Design the body of a floor-sweeping roller that turns at 1,000 rpm and takes up to 0.22 N m from one end when it jams. It carries six rows, three rubber blades and three bristle strips, which the factory must be able to mount without glue.

From the roller's axis, each row has a T-shaped foot between radii 8.45 and 9.6 mm, 3.9 wide, then a neck 1.8 wide. Beyond radius 11.2 the row starts to lean sideways. Rows are 161.6 mm long and evenly spaced. At each end a hexagonal plug, 12.95 mm across flats and 8 long, brings in the drive or the bearing pin; its flange has a radius of 12 mm. Dust, hair and damp are normal. 300,000 a year.

Everything on this piece runs straight from end to end: six slots and a hexagonal bore. One constant section does it all, so it is an ABS profile, extruded and sawn to 162 mm. That is 0.4 longer than the rows, so the end flanges don't pinch them.

The outside is 22 mm in diameter, just under the radius at which the rows begin to lean. Each T slot is 0.15 mm larger than the foot on every side, which lets the rows slide in from the end. The lips over the foot are about 1.1 mm thick and hold the row against its own pull.

The bore is 13 mm across flats, 0.05 over the plugs, and carries the torque by shape. I put the slots over the hexagon's flats, where 1.8 mm of wall remains. Over the corners, only about 0.8 would be left.

The part in OpenSCAD (millimetres):

```openscad
// Roller core. An extruded profile with six T slots, which the end plugs close.

$fn = 96;

CORE_D = 22;
CORE_BORE = 13;  // across the flats
CORE_L = 162;
BRUSH_ROWS = 3;
ROW_FOOT = [8.45, 9.6, 3.9];  // the T foot of blades and bristle strips: two radii and a width
ROW_NECK = 1.8;
ROW_PLAY = 0.15;


module rect(x0, x1, y0, y1) {
    translate([x0, y0]) square([x1 - x0, y1 - y0]);
}

module hexagon(across_flats) {
    circle(d = across_flats / cos(30), $fn = 6);
}

// The T by which a blade or bristle strip lies in the core; it stands along +x.
module row_foot(play = 0) {
    low = ROW_FOOT[0];
    high = ROW_FOOT[1];
    width = ROW_FOOT[2];
    rect(low - play, high + play, -width / 2 - play, width / 2 + play);
    rect(high, CORE_D / 2 + 0.2, -ROW_NECK / 2 - play, ROW_NECK / 2 + play);
}

module core_section() {
    difference() {
        circle(d = CORE_D);
        hexagon(CORE_BORE);
        for (k = [0 : 2 * BRUSH_ROWS - 1])
            rotate(30 + k * 180 / BRUSH_ROWS) row_foot(ROW_PLAY);
    }
}


linear_extrude(height = CORE_L, center = true) core_section();
```
